- Needed: 20,000 a year, for wafer tweezers that stand open until squeezed.
- Job: press the front of a silicon wafer, often wet, onto a flat blade on the opposite arm.
- All positions run from the tail's end and from the plane where the two tails are permanently joined, 10 mm wide and 17 mm long.
- The blade's face lies 8 mm beyond that plane at 126 mm. At rest this arm's pressing face is 10 mm from it.
- The wafer's rim stops at 122.2 mm, against a step whose face is at 122 mm. Touch the wafer no more than 5 mm in from its rim, and clear the step.
- Behind the step, the opposite arm stands 2.6 mm nearer than its blade. The two arms should touch there before the wafer, 0.525 to 0.675 mm thick, feels 10 N.
- Wafers lie in a cassette at a pitch of 4.76 mm. Shut on one, this arm's head must stand lower than the next.
- Fingers push at 62 mm: at most 7 N to shut, each arm moving half the gap; 30 N when firm.
- Deionised water, isopropanol, acetone, dilute nitric acid; 200 °C for moments.

A solid bar would trap liquid on the wafer, so the head ends in five feet, each 1.7 mm wide. The 1.5 mm slots between them run 1.7 mm up the wall. If one foot took 7 N alone, its root would see 7 × 3 / 0.103 = 200 MPa. The toes are rounded to 0.25 mm.

The feet drop 3.4 mm against the opposite step of 2.6 mm. The jaws therefore meet first, and the necks touch only after flexing, at an estimated 7 N on the wafer. Because that flexing lifts the toes, they start with a dip of 1.5°.

Bending belongs behind the fingers: the grooved grip is 1.5 mm thick, the leaf 0.75 mm, and the jaws shut at 5 to 6 N.

I choose quarter-hard 304, bare and passivated. The blank is ground thin and the slots are milled while it is flat, when a cutter reaches them easily. One press stroke then cranks the head, sinks the grooves and hardens the leaf by coining. The tail is left flat for two spot welds.

The model, in CadQuery:

```python
"""Toothed arm.

x runs from the tip of the opposite blade to this arm's tail end at ARM_L, y across, and z outward from the neck's inner face.
The plane where the tails are joined is the tail's inner face, tilted by SPREAD to x.
"""

from math import cos, radians, sin, tan
import cadquery as cq

LENGTH = 131
HEAD_W, HEAD_L = 14.6, 18.5
TAIL_W, TAIL_T = 10, 1.5
OPENING = 10
HEAD_T, THICK, THIN = 0.6, 1.5, TAIL_T / 2  # head; grip; leaf and tail
SPREAD = 2  # degrees by which each neck stands off the welded face
SLOPE = tan(radians(SPREAD))
BEND_R, EDGE_R = HEAD_T, 0.3
STEP_X, STEP = 9.1, 2.6
TEETH, SLOT_W, TOOTH_X, TOE_R = 5, 1.5, 5.2, 0.25
WALL_X, SLOT_H = 7.9, 1.7  # the wall passes the opposite arm's step, at STEP_X, with room for forming and welding
DROP = 3.4  # shut, the head stands lower than the next wafer at the cassette pitch of 4.76
TOE_IN = 1.5  # degrees by which the toes dip, so that the soles lie flat when the necks flex
TOE_DROP = DROP + (WALL_X - TOOTH_X) * tan(radians(TOE_IN))
TOOTH_PITCH = (HEAD_W + SLOT_W) / TEETH
TOOTHED_HEAD = (TOOTH_X, WALL_X, -DROP, TOE_IN)
BELLY = (OPENING + TOE_DROP - STEP) / 2 - (LENGTH - TOOTH_X) * SLOPE
ARM_L = LENGTH / cos(radians(SPREAD)) + (BELLY + STEP) * SLOPE
SHOULDER_X, END_L = 14.4, 2.7
OUTLINE = [
    (HEAD_L, 1.3, 7.5),  # shoulder into neck
    (40, 2.2, 250),  # neck
    (67, 4.7, 150),  # grip
    (98, 4.3, 400),  # waist
    (122, TAIL_W / 2, 100),
    (ARM_L - END_L, TAIL_W / 2, 3.5),  # round tail
    (ARM_L, TAIL_W / 2 - END_L, 5.5),
]
GRIP_FROM, KNEE_X, GRIP_TO, LEAF_X, ROOT_X = 34, 70, 89, 101, 112
WALLS = [(SHOULDER_X, HEAD_T), (GRIP_FROM, THICK), (KNEE_X, THICK), (GRIP_TO, THICK), (LEAF_X, THIN), (ROOT_X, THIN), (ARM_L, THIN)]
BOW_R = 60
GROOVES, GROOVE_X, GROOVE_PITCH, GROOVE_W = 35, 52.5, 1, 0.6
GROOVE_DEPTH = 0.2


def bow(x):
    """Height of the inner face: level to the knee, falling to the root, and rising along the tail."""
    if x >= ROOT_X:
        return (x - ARM_L) * SLOPE - BELLY
    return bow(ROOT_X) * max(x - KNEE_X, 0) / (ROOT_X - KNEE_X)


def rounded(path, corners):
    """Draw a closed profile through corners (x, y, radius), the first of them sharp."""
    path = path.moveTo(*corners[0][:2])
    for before, (x, y, r), after in zip(corners, corners[1:], corners[2:] + corners[:1]):
        if r == 0:
            path = path.lineTo(x, y)
            continue
        corner = cq.Vector(x, y)
        back = (cq.Vector(*before[:2]) - corner).normalized()
        ahead = (cq.Vector(*after[:2]) - corner).normalized()
        half = back.getAngle(ahead) / 2
        start = corner + back * (r / tan(half))
        middle = corner + (back + ahead).normalized() * (r / sin(half) - r)
        end = corner + ahead * (r / tan(half))
        path = path.lineTo(start.x, start.y).threePointArc((middle.x, middle.y), (end.x, end.y))
    return path.close()


def section(tip, wall, crank, toe_in):
    """An arm along its middle. The head is cranked inward at wall and runs on to tip."""
    inner_x, outer_x = wall + HEAD_T, wall
    dip = tan(radians(toe_in))
    inner = [
        (tip, crank + (tip - wall) * dip, 0),
        (inner_x, crank + (inner_x - wall) * dip, BEND_R + HEAD_T),
        (inner_x, 0, BEND_R),
        (KNEE_X, bow(KNEE_X), BOW_R),
        (ROOT_X, bow(ROOT_X), BOW_R),
        (ARM_L, bow(ARM_L), 0),
    ]
    outer = [
        (tip, crank + (tip - wall) * dip + HEAD_T, 0),
        (outer_x, crank + HEAD_T, BEND_R),
        (outer_x, HEAD_T, BEND_R + HEAD_T),
        *[(x, bow(x) + t, BOW_R if x < ARM_L else 0) for x, t in WALLS],
    ]
    side = cq.Workplane("XZ", origin=(0, HEAD_W, 0))
    return rounded(side, inner + outer[::-1]).extrude(2 * HEAD_W)


def outline():
    """Plan of an arm, from the head to the round tail."""
    half = [(0, HEAD_W / 2, 0), (SHOULDER_X, HEAD_W / 2, 0)] + OUTLINE
    plan = cq.Workplane("XY", origin=(0, 0, -HEAD_W))
    return rounded(plan, half + [(x, -y, r) for x, y, r in half[::-1]]).extrude(2 * HEAD_W)


def grooves():
    """The vees that are coined across the outer face of the grip."""
    vees = cq.Workplane("XZ", origin=(0, HEAD_W, 0))
    for i in range(GROOVES):
        x = GROOVE_X + i * GROOVE_PITCH
        z = bow(x) + THICK
        vees = (
            vees.moveTo(x, z - GROOVE_DEPTH)
            .lineTo(x + 0.75 * GROOVE_W, z + GROOVE_DEPTH / 2)
            .lineTo(x - 0.75 * GROOVE_W, z + GROOVE_DEPTH / 2)
            .close()
        )
    return vees.extrude(2 * HEAD_W)


# grooved handle with its rounded outer edges, and a cranked head
arm = outline().intersect(section(*TOOTHED_HEAD))
arm = (
    arm.faces()
    .filter(lambda face: face.normalAt().z > 0.9)
    .edges("not |Y")
    .filter(lambda edge: edge.Center().x > STEP_X)
    .fillet(EDGE_R)
)
arm = arm.cut(grooves())

slots = (
    cq.Workplane("YZ", origin=(0, 0, -DROP))
    .rarray(TOOTH_PITCH, 1, TEETH - 1, 1)
    .slot2D(2 * SLOT_H, SLOT_W, 90)
    .extrude(SHOULDER_X)
)
arm = arm.cut(slots)
arm = arm.faces("<X").edges().fillet(TOE_R)

result = arm
```
